A syringe moves 25 mm on a miniature rail. This plate is the moving link: rail and drive bracket below, syringe holder on top.

Positions are from the rail's middle, "ahead" being toward the needle, in mm.
- Rail: 9 wide, 66 long, tapped M4 from the plate's side, 6.5 deep, at 0 and ±20.
- Drive bracket: 8 thick, 28.5 ahead, with M3 threads at ±18.5 across.
- Holder: a flat bar 30 wide, lying from 9.5 to 68.5 ahead, with countersunk M4 holes on the centre line at 27.5 and 43.5.
- Overtravel pin: 4 x 12, 13 left of centre, 16.5 behind. It must stand out about 5 on the rail side and take a knock.

The drive pushes 104 N at worst, on a line 48 below the plate's underside. A blocked needle pushes back as hard, on a line 32 above that underside. The part moves at 100 mm/s, so keep it light. One per station, 60 a year.

A flat plate does it: 46 x 82 x 7 mm, milled from 6061-T6 and anodised, about 63 g.

Bending is worst when the needle is blocked. 104 N on two lines 80 mm apart is 8.3 N m, which the plate carries from bracket and holder to the rail. Through the screw holes about 29 mm of width remains, and 7 mm of thickness keeps the stress near 35 MPa, far below yield.

The same 7 mm lets a 12 mm pin sit flush on top and stand 5 mm out below. Its hole is 3.98 mm, for a press fit.

The holder lies over the front rail screw, so all three rail screws are countersunk flush. The holder's own two screws go into M4 threads in the plate.

The bracket's M3 heads are sunk 3.5 mm beside the holder. I drill that pattern as two rows of eight at 10 mm pitch. The bracket uses the third pair from the front, and the rest stay free.

CAD program (build123d, mm):

```python
"""Slide plate, drawn from the middle of its underside: z points to the holder, y away from the needle.

The rail's middle is at y = 13.5. Left is -x, seen from the holder's side with the needle pointing down.
"""

from build123d import *

CLEAR = {3: 3.4, 4: 4.5, 5: 5.5, 6: 6.6, 8: 9.0}
HEAD_ROOM = {3: 6.5, 4: 8.0, 5: 9.5}  # counterbores for ISO 4762
SINK = 2.24  # head of ISO 10642, in diameters
STROKE = 25
RAIL_HOLES = 20
GUIDE = (20, 39.9)
RAIL_THREAD = 4  # as rails of size 9 are tapped from below
STOP_PIN_PRESS = 3.98
STOP_PIN_S = 152
STOP_LUG = (6, 9)
SLIDE_PLATE, SLIDE_PLATE_S, ROW_X, ROW_HOLES, ROW_PITCH, ROW_DEEP = (46, 82, 7), 122, 18.5, 8, 10, 3.5
BRACKET_S = 107
BRACKET_T = 8
BACK_SCREWS = (92, 108)
GUIDE_S = BRACKET_S + BRACKET_T / 2 + 12
RAIL_S = GUIDE_S + STROKE / 2
STOP_PIN_X = -(GUIDE[0] + STOP_LUG[0]) / 2
UP, DOWN = (Align.CENTER, Align.CENTER, Align.MIN), (Align.CENTER, Align.CENTER, Align.MAX)
PX = (1, 0, 0)
PY = (0, 1, 0)
PZ = (0, 0, 1)


def facing(at, way, x=None):
    """A place whose z points along way."""
    return Location(Plane(origin=at, z_dir=way, x_dir=x or (PY if abs(way[0]) > 0.99 else PX if not way[0] else PZ)))


def on(way, *points):
    """Places on a face that looks along way."""
    return Locations(*[facing(p, way) for p in points])


def drill(d, depth, lead=0):
    Cylinder(d / 2, depth, align=DOWN, mode=Mode.SUBTRACT)
    if lead:
        Cone(d / 2, d / 2 + lead, lead, align=DOWN, mode=Mode.SUBTRACT)


def countersink(size, depth):
    drill(CLEAR[size], depth, (SINK * size - CLEAR[size]) / 2)


def counterbore(size, deep, depth):
    drill(HEAD_ROOM[size], deep)
    drill(CLEAR[size], depth)


with BuildPart() as plate:
    Box(*SLIDE_PLATE, align=UP)
    with Locations((0, 0, SLIDE_PLATE[2])):
        with GridLocations(2 * ROW_X, ROW_PITCH, 2, ROW_HOLES):
            counterbore(3, ROW_DEEP, SLIDE_PLATE[2])
    with on(PZ, *[(0, RAIL_S + k * RAIL_HOLES - SLIDE_PLATE_S, SLIDE_PLATE[2]) for k in (-1, 0, 1)]):
        countersink(RAIL_THREAD, SLIDE_PLATE[2])
    with on(PZ, (STOP_PIN_X, STOP_PIN_S - SLIDE_PLATE_S, SLIDE_PLATE[2])):
        drill(STOP_PIN_PRESS, SLIDE_PLATE[2], 0.3)
    with on(PZ, *[(0, s - SLIDE_PLATE_S, SLIDE_PLATE[2]) for s in BACK_SCREWS]):
        drill(4, SLIDE_PLATE[2])

result = plate.part
```
